The front half of a robot's skirt is also its bumper: a touch slides it 8 mm back. Datum: robot's axis, y forward, skirt pushed back.

- It runs under a fixed band (radius 250, z = 150), to about 32 mm above the floor. Ribs of the band reach down to z = 140 behind its upper edge, 2.5 mm off its wall.
- It hangs on 9 mm bushes with 20 mm flanges at (0, 215) and (±186.2, 107.5), between z = 32.5 and a plate at 36. The front bush guides it and ends its travel.
- Steel links to the rear half: M4 at (±221, 6).
- Two switch plungers press forward at x = ±72, z = 120, y = 230.
- Castors sweep radius 48 about (±58, 170).
- Sonars, 18.5 mm, radial, z = 120, at 50, 90 and 130 degrees.
- Hands reach a breaker (x = -38) and a button (x = 36) at z = 120. Dock bars, 50 mm wide, enter at z = 71 and 89.
- Worst push: 315 N.
- 1,500 a year.

A bowl that is widest at its upper edge comes straight out of a mould, so the skirt tapers from radius 250 at the top to 236 at the foot. It is ABS with a 3.5 mm wall. One slide, moving forward, forms the openings for breaker, button and dock bars. The sonar holes point three ways and are drilled afterwards.

At the foot, a 3 mm flange turns inward, with tabs for the bushes. The front slot is 9.6 mm wide and guides the skirt. The side slots are 12 mm wide and only carry it, which leaves 1.5 mm each way for the moulding's tolerance. Low on the skirt, the worst push ends on the front bush: 315 / (9 x 3) = 12 MPa on the slot's end. Near the upper edge, the wall gives 2.5 mm and lands on the band's ribs, which then take most of the push.

Two upright ribs meet the switch plungers square at y = 230. They start at z = 70, inside the wall, and come out of it as they rise. If they started at z = 75, their inboard flanks would already stand 0.5 mm out of the wall, and that ledge would catch the mould's core. The flange is cut to radius 50 round the castors, which leaves them about 2 mm.

The model, in CadQuery:

```python
"""Sensor skirt."""

import math
import cadquery as cq

SIDES = (-1, 1)
CLEAR = {3: 3.4, 4: 4.5, 5: 5.5, 6: 6.6}  # clearance holes, ISO 273 medium
THIN = 3
GAP = 0.6
BASE_R = 250
SKIRT_Z = 32.5
BAND_Z = 150
SKIRT_FOOT_R, SKIRT_BELLY, SKIRT_EDGE_R = 236, (245.3, 85), 6
SKIRT_WALL, SKIRT_FLANGE_R, SKIRT_SEAM = 3.5, 222, 1.5  # wall, flange, and the running gap under the band
SKIRT_SLIDE, SKIRT_SCREW_R, SKIRT_SCREW_ANGLES, SKIRT_TAB_W = 8, 215, (30, 90, 150), 24
SLIDER_D = 9
GUIDE_PLAY = 0.6
SIDE_PLAY = 3
LINK_X = 221
LINK_HOLES = 28
LINK_EAR_R = 8
PUSH_RIB_Y, PUSH_RIB_T, PUSH_RIB_Z = 230, (3, 1.8), (70, 128)  # the switches bear on their edges; their feet lie inside the wall
CASTOR_X = 58
CASTOR_Y = 170
CASTOR_ROOM_R = 50
FRONT_CASTORS = [(s * CASTOR_X, CASTOR_Y) for s in SIDES]
SERVICE_Y = 219
BUTTON_Z = 120
BREAKER_X = -38
POWER_X = 36
BREAKER_HOLE = 44
POWER_HOLE = 28
BLOCK_Z = 80
CONTACT = (50, 10, 3)
CONTACT_PITCH = 18
BUMP_SWITCH_X = 72
BUMP_HEAD = (10, 2)
SONAR_D = 18.5
SONAR_ANGLES = (50, 90, 130)


def polar(r, angle):
    return r * math.cos(math.radians(angle)), r * math.sin(math.radians(angle))


def skirt_profile(inset):
    return (BASE_R - inset, BAND_Z - SKIRT_SEAM), (SKIRT_BELLY[0] - inset, SKIRT_BELLY[1]), (SKIRT_FOOT_R - inset, SKIRT_Z)


SKIRT_INSIDE = (*skirt_profile(SKIRT_WALL)[:2], (SKIRT_FOOT_R - SKIRT_WALL + 0.7, SKIRT_Z + THIN))
SKIRT_SCREWS = [polar(SKIRT_SCREW_R, a) for a in SKIRT_SCREW_ANGLES]


def foot_round(profile, r):
    """The rounding between the level flange and the curved wall: its start on the flange, its middle, its end on the wall."""
    wall = cq.Edge.makeThreePointArc(*(cq.Vector(x, z, 0) for x, z in profile))
    centre, wall_r = wall.arcCenter(), wall.radius()
    z = profile[2][1] + r
    x = centre.x + math.sqrt((wall_r - r) ** 2 - (z - centre.y) ** 2)
    end = math.degrees(math.atan2(z - centre.y, x - centre.x))
    return [(x + dx, z + dz) for dx, dz in (polar(r, a) for a in (-90, (end - 90) / 2, end))]


def skirt_section():
    outer, inner = skirt_profile(0), SKIRT_INSIDE
    outer_flat, outer_middle, outer_wall = foot_round(outer, SKIRT_EDGE_R)
    inner_flat, inner_middle, inner_wall = foot_round(inner, SKIRT_EDGE_R - THIN)
    return (
        cq.Workplane("XZ")
        .moveTo(SKIRT_FLANGE_R, SKIRT_Z)
        .lineTo(*outer_flat)
        .threePointArc(outer_middle, outer_wall)
        .threePointArc(outer[1], outer[0])
        .lineTo(*inner[0])
        .threePointArc(inner[1], inner_wall)
        .threePointArc(inner_middle, inner_flat)
        .lineTo(SKIRT_FLANGE_R, SKIRT_Z + THIN)
        .close()
    )


def half_ring(seam):
    """The section turned through the half on the side of +y, and back to the seam."""
    beyond = 5
    return (
        skirt_section()
        .revolve(180 + 2 * beyond, (0, 0, 0), (0, 1, 0))
        .rotate((0, 0, 0), (0, 0, 1), -beyond)
        .cut(cq.Workplane("XZ", origin=(0, seam + GAP / 2, 0)).rect(3 * BASE_R, 3 * BASE_R).extrude(50))
    )


def skirt_half(seam, castors):
    """Half of the bowl round the wheels, drawn on the side of +y and back to its seam."""
    (side_x, side_y), (_, middle_y), _ = SKIRT_SCREWS
    reach = SKIRT_SLIDE + SKIRT_TAB_W / 2
    link_holes = [(s * LINK_X, seam + LINK_HOLES / 2) for s in SIDES]
    floor = (0, 0, SKIRT_Z)

    # tabs under the base plate, which run out into the flange, and ears for the links
    outline = (
        cq.Sketch()
        .push([(0, middle_y - reach + 50)])
        .rect(SKIRT_TAB_W, 100)
        .push([(s * (side_x - SKIRT_TAB_W / 2 + 50), side_y - reach + 50) for s in SIDES])
        .rect(100, 100)
        .reset()
        .vertices()
        .fillet(8)
        .reset()
    )
    tabs = (
        cq.Workplane("XY", origin=floor)
        .placeSketch(outline)
        .extrude(THIN)
        .union(cq.Workplane("XY", origin=floor).pushPoints(link_holes).circle(LINK_EAR_R).extrude(THIN))
        .intersect(cq.Workplane("XY", origin=floor).circle(SKIRT_FLANGE_R + 5).extrude(THIN))
    )

    middle_slot = (
        cq.Workplane("XY", origin=floor)
        .center(0, middle_y - SKIRT_SLIDE / 2)
        .slot2D(SKIRT_SLIDE + SLIDER_D, SLIDER_D + GUIDE_PLAY, 90)
        .extrude(THIN)
    )
    side_slots = (
        cq.Workplane("XY", origin=floor)
        .pushPoints([(s * side_x, side_y - SKIRT_SLIDE / 2) for s in SIDES])
        .slot2D(SKIRT_SLIDE + SLIDER_D + SIDE_PLAY, SLIDER_D + SIDE_PLAY, 90)
        .extrude(THIN)
    )
    links = cq.Workplane("XY", origin=floor).pushPoints(link_holes).circle(CLEAR[4] / 2).extrude(THIN)
    # room for the castors to swivel
    castor_room = cq.Workplane("XY", origin=floor).pushPoints(castors).circle(CASTOR_ROOM_R).extrude(THIN)

    return half_ring(seam).union(tabs).cut(middle_slot).cut(side_slots).cut(links).cut(castor_room)


def service_openings():
    """Openings for the main breaker, the power button and the dock's sprung bars."""
    bars = (
        cq.Sketch()
        .push([(s * CONTACT_PITCH / 2, 0) for s in SIDES])
        .rect(CONTACT[1] - 1, CONTACT[0] + 6)
        .reset()
        .vertices()
        .fillet(3)
        .reset()
    )
    openings = cq.Workplane("ZX", origin=(0, SERVICE_Y + 10, BLOCK_Z)).placeSketch(bars).extrude(60, taper=-2)
    for x, d in ((BREAKER_X, BREAKER_HOLE), (POWER_X, POWER_HOLE)):
        cone = cq.Solid.makeCone(
            d / 2 - 0.5, d / 2 + 1.5, 60, cq.Vector(x, SERVICE_Y + 10, BUTTON_Z), cq.Vector(0, 1, 0)
        )
        openings = openings.union(cq.Workplane(obj=cone))
    return openings


def push_ribs():
    """Each stands inside the sensor skirt, square to a bump switch's plunger but for 1 degree of draft."""
    (z0, z1), (t0, t1), (top, belly, _) = PUSH_RIB_Z, PUSH_RIB_T, skirt_profile(SKIRT_WALL / 2)
    y0, y1 = (
        PUSH_RIB_Y + (z - BUTTON_Z + BUMP_HEAD[0] / 2) * math.tan(math.radians(1)) for z in (z0, z1)
    )
    side = (
        cq.Workplane("YZ")
        .polyline([(y0, z0), (BASE_R, z0), (BASE_R, z1), (y1, z1)])
        .close()
        .extrude(2 * BUMP_SWITCH_X, both=True)
    )
    bowl = (
        cq.Workplane("XZ")
        .polyline([(0, z0), (belly[0] - 1.5, z0), belly, top, (0, top[1])])
        .close()
        .revolve(360, (0, 0, 0), (0, 1, 0))
    )
    return (
        cq.Workplane("XZ", origin=(BUMP_SWITCH_X, 0, 0))
        .polyline([(-t0 / 2, z0), (t0 / 2, z0), (t1 / 2, z1), (-t1 / 2, z1)])
        .close()
        .extrude(-BASE_R)
        .intersect(side)
        .intersect(bowl)
        .mirror("YZ", union=True)
    )


def sensor_skirt_moulding():
    """Drawn pushed back, on the robot's axis. At rest it lies 8 ahead, so it reaches back by as much to the seam."""
    return skirt_half(-SKIRT_SLIDE, FRONT_CASTORS).union(push_ribs()).cut(service_openings())


skirt = sensor_skirt_moulding()
for a in SONAR_ANGLES:
    place = cq.Plane(
        origin=(*polar(BASE_R - 0.6, a), BUTTON_Z), xDir=(0, 0, 1), normal=(*polar(1, a), 0)
    )
    skirt = skirt.cut(cq.Workplane(place).circle(SONAR_D / 2).extrude(3 * SKIRT_WALL, both=True))

result = skirt
```
